Two of these locate a robot arm's iron base on its steel mounting plate, so that the arm can be taken off and put back in the same place. Each sits round one of the M16 holding bolts, half in the plate and half in the base. Both have a 25 mm bore, 8 mm deep from the joint face. The sleeve must stay in the plate when the base is lifted off, and the base must drop over it without force. The two stand 580 mm apart. If the arm runs into its end stop, the twist can put an estimated 22 kN sideways on each, counting no help from the bolts' friction. The joint is dry and indoors. We build 100 arms a year, so we need 200.

Different fits at the two ends decide which piece keeps the sleeve. The lower 7 mm is 25.06 mm across and is pressed into the plate. The upper 7 mm is 24.98 mm and slips into the base, with a 1 mm taper between them. For both sleeves to enter freely, plate and base must be bored equally far apart within 0.02 mm. At 15 mm long, the sleeve leaves 1 mm free in the 16 mm that the two bores give, so it can never hold the joint open.

The 18 mm bore gives the bolt 1 mm all round, so the bolt clamps and doesn't locate. That leaves 236 mm² of steel at the joint; 22 kN shears it at 93 MPa, which C45 bears without hardening. The piece is turned from bar. Chamfers of 1 mm at the ends lead it into the plate and the base onto it.

The model, in OpenSCAD:

```openscad
// Guide sleeve.

$fn = 96;

CLEAR_16 = 18;
TIGHT = 0.03;
EASY = 0.04;  // twice the sleeve's play in the base

GUIDE_BORE = 25;
GUIDE_DEEP = 8;

edge = 1;  // lead-in on the end corners
bottom = -GUIDE_DEEP;
top = GUIDE_DEEP - 1;
r_tight = GUIDE_BORE / 2 + TIGHT;
r_easy = GUIDE_BORE / 2 - EASY / 4;
r_inside = CLEAR_16 / 2;

// The taper from the tight to the easy diameter runs from z = -1 to 0;
// its lower corner is broken over this share of its length.
share = 0.4;
taper = norm([r_tight - r_easy, 1]);

// Half section (radius, height)
profile = [
    [r_inside + edge, bottom],
    [r_tight - edge, bottom],
    [r_tight, bottom + edge],
    [r_tight, -1 - share * taper],
    [r_tight + share * (r_easy - r_tight), -1 + share],
    [r_easy, 0],
    [r_easy, top - edge],
    [r_easy - edge, top],
    [r_inside + edge, top],
    [r_inside, top - edge],
    [r_inside, bottom + edge]
];

rotate_extrude()
    polygon(profile);
```
